- In a ball shooter, a flywheel of 36 mm radius rolls a 127 mm ball up against a curved hood. The hood swings, and this part backs the ball in the gap below it.
- Datum: the flywheel's axis; the ball passes behind it.
- Hood: a bent tube of 139 bore, its inner face on 159.5 radius. Its lower edge moves between 9 degrees below and 16 above the level of the axis.
- Base plate: top 33 below the axis, with two 4.3 mm holes 186 behind, 6 to each side of the middle.
- The ball should be squeezed by 5 to 10 mm and must meet no edge on its way up.
- Force: about 30 N outward, for some hundredths of a second.
- One a year.

A strip that stays inside the hood at every angle closes the gap. It follows a 155.5 mm radius from 5 degrees below the axis to 21 above, so the hood's edge, at 16 degrees at most, always lies behind it. The ball has 155.5 − 36 = 119.5 mm to pass and is squeezed by 7.5.

I use aluminium sheet, 2 thick and 24 wide, cut by laser, rolled and bent once. Its outer face clears the round hood by 2 mm in the middle and 1 at the strip's edges. With the hood fully down, the hood's lower edge stands beside the straight part of the strip, and there the gaps are 1.6 and 0.6. The foot turns rearward on a 2 mm inner radius, and two screws hold it to the base plate.

With 30 N at mid-height, some 55 mm above the foot, the bend sees at most 30 × 55 / 16 = 103 MPa; the sheet yields near 190. Before that the top has bent 1 mm outward and rests on the hood, which takes part of the push. The upper end also has six 3 mm holes.

The model, in build123d:

```python
"""Ball bridge."""

import math
from functools import cache
from build123d import *

M4_CLEAR = 4.3
BASE_Z = 291
BASE_T = 3
BASE_TOP = BASE_Z + BASE_T
FLY = (-90, 327)  # y, z of the flywheel's shaft
BRIDGE_W, BRIDGE_T, BRIDGE_R, BRIDGE_TOP, BRIDGE_BEND = 24, 2, 155.5, 21, 2  # fixed strip behind the ball
BRIDGE_FOOT, BRIDGE_SCREWS = 104, [(-6, 96), (6, 96)]
BRIDGE_HOLES, BRIDGE_HOLE_D = [(k * 7, angle) for k in (-1, 0, 1) for angle in (19, 16)], 3  # across, and up about the flywheel
DOWN = (Align.CENTER, Align.CENTER, Align.MAX)


def polar(r, angle, centre=(0, 0)):
    return centre[0] + r * math.cos(math.radians(angle)), centre[1] + r * math.sin(math.radians(angle))


def facing(point, way, x=None):
    """A place at this point whose z runs along way."""
    return Plane(origin=point, z_dir=way, x_dir=x).location if x is not None else Plane(origin=point, z_dir=way).location


BRIDGE_START = -5  # the rolled part begins here, up from +y about the flywheel
BRIDGE_LEG = (FLY[1] - BASE_TOP + (BRIDGE_R + BRIDGE_T) * math.sin(math.radians(BRIDGE_START)) - BRIDGE_T - BRIDGE_BEND * (1 - math.sin(math.radians(BRIDGE_START)))) / math.cos(math.radians(BRIDGE_START))
BRIDGE_KNEE = polar(BRIDGE_LEG, BRIDGE_START - 90, polar(BRIDGE_R + BRIDGE_T + BRIDGE_BEND, BRIDGE_START))  # centre of the foot's bend
BRIDGE_TOE = BRIDGE_FOOT - FLY[0]


@cache
def make_bridge():
    """Backs the ball between the base and the swinging hood. Its origin is the flywheel's axis."""
    with BuildPart() as bridge:
        with BuildSketch(Plane.YZ):
            with BuildLine():
                ends = []
                for r, bend in ((BRIDGE_R, BRIDGE_BEND + BRIDGE_T), (BRIDGE_R + BRIDGE_T, BRIDGE_BEND)):
                    ThreePointArc(polar(r, BRIDGE_TOP), (r, 0), polar(r, BRIDGE_START))
                    Line(polar(r, BRIDGE_START), polar(bend, 180 + BRIDGE_START, BRIDGE_KNEE))
                    ThreePointArc(*(polar(bend, a, BRIDGE_KNEE) for a in (180 + BRIDGE_START, 225, 270)))
                    Line(polar(bend, 270, BRIDGE_KNEE), (BRIDGE_TOE, BRIDGE_KNEE[1] - bend))
                    ends.append((polar(r, BRIDGE_TOP), (BRIDGE_TOE, BRIDGE_KNEE[1] - bend)))
                for a, b in zip(*ends):
                    Line(a, b)
            make_face()
        extrude(amount=BRIDGE_W / 2, both=True)
        with Locations([(x, y - FLY[0], 0) for x, y in BRIDGE_SCREWS]):
            Hole(M4_CLEAR / 2)
        with Locations([facing((x, *polar(BRIDGE_R + BRIDGE_T + 1, angle)), (0, *polar(1, angle))) for x, angle in BRIDGE_HOLES]):
            Cylinder(BRIDGE_HOLE_D / 2, BRIDGE_T + 2, align=DOWN, mode=Mode.SUBTRACT)
    return bridge.part


result = make_bridge()
```
